Each of a robot's two big joints has a domed cover that must be sealed against dust and splashing water, and opened again in service. The cover's edge runs along a flat seam on a wall 8 mm wide: half round the barrel at about Ø159 outside, then straight on along both sides, still about 159 mm apart. At 60 mm from the barrel's axis it turns through an R10 corner and climbs over a half-round collar of the same width that leans back 8°. Hard stops on the cover, Ø7, touch the housing at six screws, 72 mm from the axis at ±48°, ±100° and ±152° from the collar's direction, on lugs 10 mm wide. They leave a gap of 1.5 mm on the seam and 1.8 mm on the collar. Water must not get in through the screw holes either. The cover is plastic and held only by M4 screws, so the sealing force has to stay low. Make 1,000 a year.

The gap is fixed by the stops, so the seal only has to be a little taller. I mould it in soft NBR, which stands oil mist; compression moulding follows the corner and the climb over the collar in one closed loop.

A full-width pad would push hard on the plastic cover. Instead a bead 1.6 mm wide does the sealing. It is 2 mm high on the seam and 2.4 on the collar, so the cover squeezes it by 0.5 and 0.6 mm, a quarter of its height. The rest is a web 1.1 mm thick that never touches the cover and only keeps the bead in place.

At the screws the web widens into tongues with Ø7.3 eyes, which slip over the Ø7 stops and locate the gasket. A raised ring round each eye seals that screw hole by itself.

CAD program (build123d, mm):

```python
"""Large cover gasket."""

import math
from dataclasses import dataclass
from functools import cache
from typing import NamedTuple
from build123d import *

PITCH = {2.5: 0.45, 3: 0.5, 4: 0.7, 5: 0.8, 6: 1, 8: 1.25}
CLEARANCE = {2.5: 2.9, 3: 3.4, 4: 4.5, 5: 5.5, 6: 6.6, 8: 9}


class Bolts(NamedTuple):
    """A circle of screws."""

    count: int
    circle: float
    d: float
    length: float
    start: float = 0

    @property
    def spots(self):
        return [polar(self.circle / 2, self.start + 360 * k / self.count) for k in range(self.count)]


class Holes(NamedTuple):
    """Equal holes along z. They start on the face at z and go the way of depth's sign."""

    name: str
    spots: list
    z: float
    depth: float
    d: float
    kind: str = "through"  # through, tapped through, tapped, reamed through, reamed or counterbore

    @property
    def core(self):
        return round(self.d - PITCH[self.d] + 0.01, 1) if "tapped" in self.kind else self.d

    @property
    def drilled(self):
        return abs(self.depth) + {"tapped": 3 * PITCH.get(self.d, 0), "reamed": 1}.get(self.kind, 0)


class Ball(NamedTuple):
    """A thin sealed ball bearing."""

    name: str
    bore: float
    outside: float
    width: float
    grams: float


def polar(r, angle):
    return r * math.cos(math.radians(angle)), r * math.sin(math.radians(angle))


def both_sides(*spots):
    return tuple((x, side * y) for x, y in spots for side in (1, -1))


B6705 = Ball("6705", 25, 32, 4, 7)
B6707, B6710 = Ball("6707", 35, 44, 5, 15), Ball("6710", 50, 62, 6, 34)
SEAM_GAP = 1
DOWEL_REACH = 4  # into the piece that it clocks
LAND = 2.5  # from a port's end to its band
GROOVE_DEPTH = 1
PILOT = 2.5
CUP_RECESS = 1
PLATE_THICKNESS = 7
PLATE_BOSS = 1.5  # toward the rotor, round the rear bearing
RING_GAP = 0.4  # between brake, motor encoder ring and output encoder ring
RING_HUB = 3.5  # takes a set screw
RING_TRACK = 1.2
ENCODER_GAP = 0.8
READER_STEP = 6, 3.8  # in the cap: width and height
CAP_PILOT = 1.5
CAP_WEB = 2.5
BOARD_THICKNESS = 1.6
BOARD_LIFT = 3.8
BUSH_LENGTH = 4


@dataclass(frozen=True)
class Size:
    name: str
    radius: float
    wall: float
    spigot: float  # also the output bearing's outside
    spigot_length: float
    band: float
    seam: Bolts  # radial
    key: float  # length of the seam's dowel
    rim: float
    web: float
    hub: float
    spoke: float
    window_corner: float
    pocket: tuple  # for the gauges in each spoke: diameter, and thickness of its floor
    pilot: float
    hub_bolts: Bolts
    bearing_width: float
    raceway: float
    bearing_bolts: Bolts
    flange: float
    collar: float
    gear: int
    ratio: int
    gear_pitch: float
    gear_ring: float
    gear_width: float
    gear_bolts: Bolts
    cup_length: float
    cup_boss: float
    boss_thickness: float
    cup_bolts: Bolts
    cup_pins: Bolts
    cam_bolts: Bolts
    cam_web: float
    carrier: float
    carrier_wall: float
    stator: float
    stator_bore: float
    stack: float
    end_turn: float
    rotor_bore: float
    press: float  # onto the ground seats in the rotor and in the torque sensor
    flats: float  # in the brake disc's hub
    front: Ball
    rear: Ball
    tail: Ball  # carries the hollow shaft beside the encoder
    tube: float
    tube_bore: float
    ring_flat: float  # from the axis, on the hollow shaft; it leaves a shoulder of 0.6 or more
    cable_bore: float  # in the cap
    shaft_bore: float
    lip_seal: tuple
    plate_bolts: Bolts
    brake: float
    brake_length: float
    post_radius: float
    leg: float
    cap_screw: float
    board: float
    board_edge: float  # toward the port
    wire: float
    lead: float
    leads: int  # of the motor
    lead_radius: float
    ratings: dict

    def __hash__(self):
        return hash(self.name)

    cup_start = property(lambda j: j.bearing_width - CUP_RECESS)
    cup_end = property(lambda j: j.cup_start + j.cup_length)
    ring_start = property(lambda j: j.cup_end - j.gear_width)
    shaft_start = property(lambda j: j.cup_end - 1)
    stack_start = property(lambda j: j.cup_end + j.carrier_wall + 1 + j.end_turn)
    plate_start = property(lambda j: j.stack_start + j.stack + j.end_turn + 1)
    plate_end = property(lambda j: j.plate_start + PLATE_THICKNESS)
    brake_end = property(lambda j: j.plate_end + j.brake_length)
    bearing_start = property(lambda j: j.plate_start - PLATE_BOSS)
    cap_start = property(lambda j: j.plate_end - CAP_PILOT)
    motor_ring_start = property(lambda j: j.brake_end + RING_GAP)
    shaft_end = property(lambda j: j.motor_ring_start + RING_HUB)
    output_ring_start = property(lambda j: j.shaft_end + RING_GAP)
    reader_start = property(lambda j: j.output_ring_start + RING_TRACK + ENCODER_GAP)
    reader_end = property(lambda j: j.reader_start + BOARD_THICKNESS)
    web_start = property(lambda j: j.reader_end + READER_STEP[1])
    web_end = property(lambda j: j.web_start + CAP_WEB)
    board_start = property(lambda j: j.web_end + BOARD_LIFT)
    bush_start = property(lambda j: j.web_start + j.tail.width + 0.5 + BUSH_LENGTH)
    seat_depth = property(lambda j: j.bearing_width + j.flange)
    register = property(lambda j: j.raceway + 7)
    collar_bore = property(lambda j: j.carrier + 2)
    groove_radius = property(lambda j: j.radius - GROOVE_DEPTH)
    seam_depth = property(lambda j: LAND + j.band / 2)
    brake_bolts = property(lambda j: Bolts(3, j.brake - 8, 3, 10))
    board_end = property(lambda j: j.board_start + BOARD_THICKNESS)
    lead_hole = property(lambda j: round(j.lead + 1, 1))
    cup_screw_seat = property(lambda j: PILOT + 0.5 + j.cup_bolts.d)  # its head stays clear of the torque sensor
    clamp = property(lambda j: j.cup_screw_seat + j.cup_bolts.length - j.cup_start - j.boss_thickness)
    dowel = property(lambda j: j.seam.d)
    hub_dowel_length = property(lambda j: j.web + SEAM_GAP + DOWEL_REACH)
    case_dowel_length = property(lambda j: 2 * j.dowel + 6)
    gear_dowel_length = property(lambda j: 4 * j.gear_bolts.d + 4)
    window = property(lambda j: j.spigot / 2 - j.rim - 0.5)  # outer radius of the torque sensor's windows
    cap_bore = property(lambda j: j.brake + 1)
    cap = property(lambda j: 2 * j.post_radius + 8)


LARGE = Size(
    "Large", radius=80, wall=8, spigot=148, spigot_length=16, band=13, seam=Bolts(12, 0, 5, 12, 15), key=8,
    rim=8, web=15, hub=96, spoke=18, window_corner=4.5, pocket=(9, 2), pilot=60, hub_bolts=Bolts(12, 80, 6, 25, 15),
    bearing_width=20, raceway=110, bearing_bolts=Bolts(12, 136, 5, 30, 15), flange=5, collar=12,
    gear=32, ratio=120, gear_pitch=81, gear_ring=110, gear_width=14, gear_bolts=Bolts(16, 100, 5, 30),
    cup_length=30, cup_boss=54, boss_thickness=4, cup_bolts=Bolts(8, 40, 8, 20), cup_pins=Bolts(2, 46, 4, 16, 22.5), cam_bolts=Bolts(6, 41, 4, 12), cam_web=6,
    carrier=120, carrier_wall=9, stator=108, stator_bore=68, stack=25, end_turn=5, rotor_bore=44, press=0.06, flats=32, front=B6710, rear=B6707, tail=B6705,
    tube=25, tube_bore=21, ring_flat=11.7, cable_bore=21, shaft_bore=27, lip_seal=(32, 4), plate_bolts=Bolts(6, 114, 3, 10, 30),
    brake=76, brake_length=16, post_radius=42.5, leg=24, cap_screw=35, board=92, board_edge=42, wire=3, lead=2, leads=6, lead_radius=42.5,
    ratings=dict(rated=281, peak=459, speed=150, motor=3.9, brake=4.5,
                 grams=dict(outer=1000, inner=1020, ring=410, cup=138, cam=340, stator=880, rotor=300, brake=420, disc=45)))
PORT_STEP = 0.3  # the port is so much slimmer than the barrel that it blends into
GASKET = 2, 2.4  # its bead's height on the seam and on the collar
GASKET_WEB, BEAD_WIDTH, GASKET_INSET = 1.1, 1.6, 0.4


class Cover(NamedTuple):
    name: str
    size: Size
    wall: float
    sink: float  # of the dome's centre under the seam
    end: float  # where the seam meets the port's collar
    slant: float
    corner: float  # radius between seam and collar, round which the arm's load flows
    spots: tuple
    screw: float
    taper: float = 0
    root: float = 0  # radius where a long rib, its boss and the dome meet
    mouth: float = 0  # radius that blunts the edge where a well leaves the dome at a flat angle

    screw_length = property(lambda c: 2 * c.screw + 2)
    thread_depth = property(lambda c: 2.5 * c.screw - 2)
    lug = property(lambda c: c.thread_depth + c.screw + 1)
    stop = property(lambda c: CLEARANCE[c.screw] + 2.5)
    tangent = property(lambda c: c.corner * tan((90 - c.slant) / 2))  # what the corner takes of the seam, and of the collar


LARGE_COVER = Cover("Large", LARGE, 3, 5.5, 60, 8, 10, both_sides(polar(72, 152), polar(72, 100), polar(72, 48)), 4, root=1, mouth=0.3)
UP = (Align.CENTER, Align.CENTER, Align.MIN)


def tan(angle):
    return math.tan(math.radians(angle))


def chamfered(corners):
    """The points of an outline whose corners (r, z, c) are cut off by c."""
    points = []
    for k, (r, z, *cut) in enumerate(corners):
        for other in (corners[k - 1], corners[(k + 1) % len(corners)]) if cut else ():
            share = cut[0] / math.dist((r, z), other[:2])
            points.append((r + (other[0] - r) * share, z + (other[1] - z) * share))
        points += [] if cut else [(r, z)]
    return points


def half_section(corners, plane=Plane.XZ):
    """The sketch that is revolved about z."""
    with BuildSketch(plane) as sketch:
        with BuildLine():
            Polyline(chamfered(corners), close=True)
        make_face()
    return sketch.sketch


def drills(*patterns):
    """What the drills, taps and reamers take out."""
    cutters = []
    for holes in patterns:
        way, r, core = math.copysign(1, holes.depth), holes.d / 2, holes.core / 2
        outline = [(0, 0), (r, 0), (r, holes.depth), (0, holes.depth)]
        if holes.kind in ("tapped", "reamed"):
            outline[3:] = [(core, holes.depth)] * (core < r) + [(core, way * holes.drilled), (0, way * (holes.drilled + 0.6 * core))]
        cutter = Solid.revolve(half_section(outline).face(), 360, Axis.Z)
        cutters += [Pos(x, y, holes.z) * cutter for x, y in holes.spots]
    return cutters


def seam_space(cover, lift=0, back=0):
    """All that lies above the seam and short of the slanted collar, with the round corner between them."""
    far, end = 2 * cover.size.radius, cover.end - back
    with BuildPart() as space:
        extrude(half_section([(-far, lift), (end + lift * tan(cover.slant), lift), (end + far * tan(cover.slant), far), (-far, far)]), far, both=True)
        fillet(space.edges().filter_by(Axis.Y).group_by(Axis.Z)[0].sort_by(Axis.X)[-1], cover.corner - (lift + back) / 2)
    return space.part


def lug_outline(cover, width, reach):
    """A tongue from each cover screw out to the wall."""
    with BuildSketch() as lugs:
        for x, y in cover.spots:
            out, angle = (math.hypot(x, y), math.degrees(math.atan2(y, x))) if x < 0 else (abs(y) + x * cover.taper, math.copysign(90, y))
            with Locations(Pos(x, y) * Rot(0, 0, angle)):
                Circle(width / 2)
                Rectangle(reach - out, width, align=(Align.MIN, Align.CENTER))
    return lugs.sketch


def lug_width(cover):
    return 2 * cover.screw + 2


def capsule(cover, inset=0):
    """A dome that runs out into the port; its axis rises to meet the port's at the collar."""
    r = cover.size.radius - PORT_STEP - inset
    run, lean = 1.5 * cover.size.radius, math.degrees(math.atan(cover.taper))
    with BuildPart() as body:
        with BuildSketch(Plane.XZ):
            with BuildLine():
                dome = CenterArc((0, 0), r, 180, 90 + lean)
                Polyline(dome @ 1, (run, (dome @ 1).Y + (run - (dome @ 1).X) * cover.taper), (run, 0), dome @ 0)
            make_face()
        revolve(axis=Axis.X)
    rise = math.degrees(math.atan2(cover.sink, cover.end + cover.size.radius * tan(cover.slant)))
    return body.part.rotate(Axis.Y, -rise).translate((0, 0, -cover.sink))


@cache
def make_gasket(cover):  # 40 Shore A; only the bead is squeezed, which also rings each of the cover's stops and so seals its screw
    with BuildPart() as opening:
        add(capsule(cover, cover.size.wall))
        extrude(Pos(0, 0, -1) * lug_outline(cover, lug_width(cover) + 1, cover.size.radius), 4, mode=Mode.SUBTRACT)
    with BuildPart() as over_web:
        add(capsule(cover, GASKET_INSET + BEAD_WIDTH))
        add(seam_space(cover, GASKET_WEB, GASKET_WEB), mode=Mode.INTERSECT)
        with Locations(cover.spots):
            Cylinder(lug_width(cover) / 2, 2 * GASKET[0], align=UP, mode=Mode.SUBTRACT)
    with BuildPart() as gasket:
        add(capsule(cover, GASKET_INSET))
        add(seam_space(cover), mode=Mode.INTERSECT)
        for room in seam_space(cover, *GASKET), over_web.part, opening.part:
            add(room, mode=Mode.SUBTRACT)
        add(drills(Holes("eyes", cover.spots, -1, 2 + GASKET[0], cover.stop + 0.3)), mode=Mode.SUBTRACT)
    return gasket.part


result = make_gasket(LARGE_COVER)
```
